- Anchors the screw that lifts a gear drive into mesh with its rack on a router's gantry.
- It sits on the flat steel side plate. The drive's mounting plate, 15 thick, lies against the same face, with its top edge 20 below the block.
- The M6 x 50 lifting screw enters that edge in the middle of its thickness, 7.5 from the side plate, and needs 10 of thread there.
- The drive weighs about 10 kg. If its clamping screws slip, tooth forces add 1 kN downward.
- A key reaches the screw from above.
- Two in each machine, 600 a year.

The screw's length settles the height: 50, less the 20 gap and 10 of thread, leaves 20. With its head resting on top, turning the screw pulls the drive up.

The block is a piece of bright S235 bar, 50 x 20 x 20, sawn off and welded to the side plate. The load of 1.1 kN acts only 7.5 from the weld, and 50 of width gives a seam far stronger than that needs.

One 6.6 hole runs down through it, 7.5 from the plate. The screw's 10 mm head then clears the plate by 2.5. A 3 mm fillet along the block's top edge would reach under the head, so the seam runs along the lower edge and up both ends, and the top edge stays bare. It is a clearance hole, because a thread here as well would lock the two pieces at a fixed distance instead of drawing them together.

The part in FreeCAD (millimetres):

```python
"""Draw block. Its welded face lies on z = 0, against the side plate; y points up."""

import FreeCAD as App
import Part
from FreeCAD import Vector

CLEAR = {3: 3.4, 4: 4.5, 5: 5.5, 6: 6.6, 8: 9, 10: 11, 12: 13.5}
REDUCER_PLATE = (200, 135, 15)
DRAW_BLOCK = (50, 20, 20)

w, h, out = DRAW_BLOCK
block = Part.makeBox(w, h, out, Vector(-w / 2, 0, 0))
hole = Part.makeCylinder(CLEAR[6] / 2, h, Vector(0, 0, REDUCER_PLATE[2] / 2), Vector(0, 1, 0))

result = block.cut(hole)
Part.show(result)
```
